- Holds two batteries down in the sliding drawer of a floor robot.
- The batteries stand side by side with 8 mm between them, each 173 mm along the row and 260 mm across it.
- Datum: the middle of the gap, where an M6 rod stands upright. A hand nut of 24 mm diameter on the rod pulls the part down with up to 500 N.
- The part bears on two rubber strips, 160 x 40 x 3 mm, that start 4 mm either side of the rod.
- Live terminals, 16 mm across and covered by rubber boots, stand 112 mm from the row's centre line and 30.5 mm to either side of the rod.
- The tallest lid leaves 18 mm to the door opening's upper edge, rubber included.
- Acid mist and damp are possible.
- 150 a year.

The rod pulls in the middle and the rubber pushes back at a mean of 84 mm to each side, so the part bends by 250 N × 84 mm = 21 N m. A flat 50 x 2 mm strip with the rod's hole has a section modulus of 29 mm³ and would see over 700 MPa.

Turning up both edges to 12 mm raises that to about 148 mm³, and the stress falls to roughly 140 MPa. S355 carries that, so the strap is a channel, laser cut from 2 mm sheet, bent, zinc plated and then epoxy powder coated. Acid mist eats zinc, so plating alone would miss the brief; about 0.1 mm of epoxy over it keeps the acid off. The cut edges are rounded before plating, as powder lies thin on a sharp edge. The coat narrows the rod's hole by 0.2 mm to 6.4 mm, and the M6 rod still passes.

With 3 mm of rubber and the coat it takes 15.2 of the 18 mm of height. The flanges point up, clear of the rubber, and the 24 mm nut turns between them. At 340 mm it covers both strips. Its 50 mm width leaves 79 mm to the terminals, which matters for steel under a thin coat. That holds only while the nut is tight: loose, the strap can turn on its one rod, and its ends reach 170 mm where the terminals stand 116 mm from the rod. It could then short a battery, and a powder coat can chip, so the boots go on all four terminals before the strap is fitted, and must stay on until it is off again. The rod's hole is cut to 6.6 mm.

CAD program (CadQuery, mm):

```python
"""Battery strap."""

import cadquery as cq

CLEARANCE = {3: 3.4, 4: 4.5, 5: 5.5, 6: 6.6, 8: 9, 12: 12.2}
THIN = 2
STRAP = (340, 50, 12)  # length, width, height, before the powder coat of 0.1
STRAP_ROD = (6, 205)
BASE = (True, True, False)

length, width, height = STRAP
inside = (
    cq.Workplane("XY", origin=(0, 0, THIN))
    .box(length, width - 2 * THIN, height, centered=BASE)
    .edges("|X and <Z")
    .fillet(THIN)
)
strap = (
    cq.Workplane("XY")
    .box(length, width, height, centered=BASE)
    .edges("|X and <Z")
    .fillet(2 * THIN)
    .cut(inside)
    .faces("<Z")
    .workplane(origin=(0, 0, 0))
    .hole(CLEARANCE[STRAP_ROD[0]])
)

result = strap
```
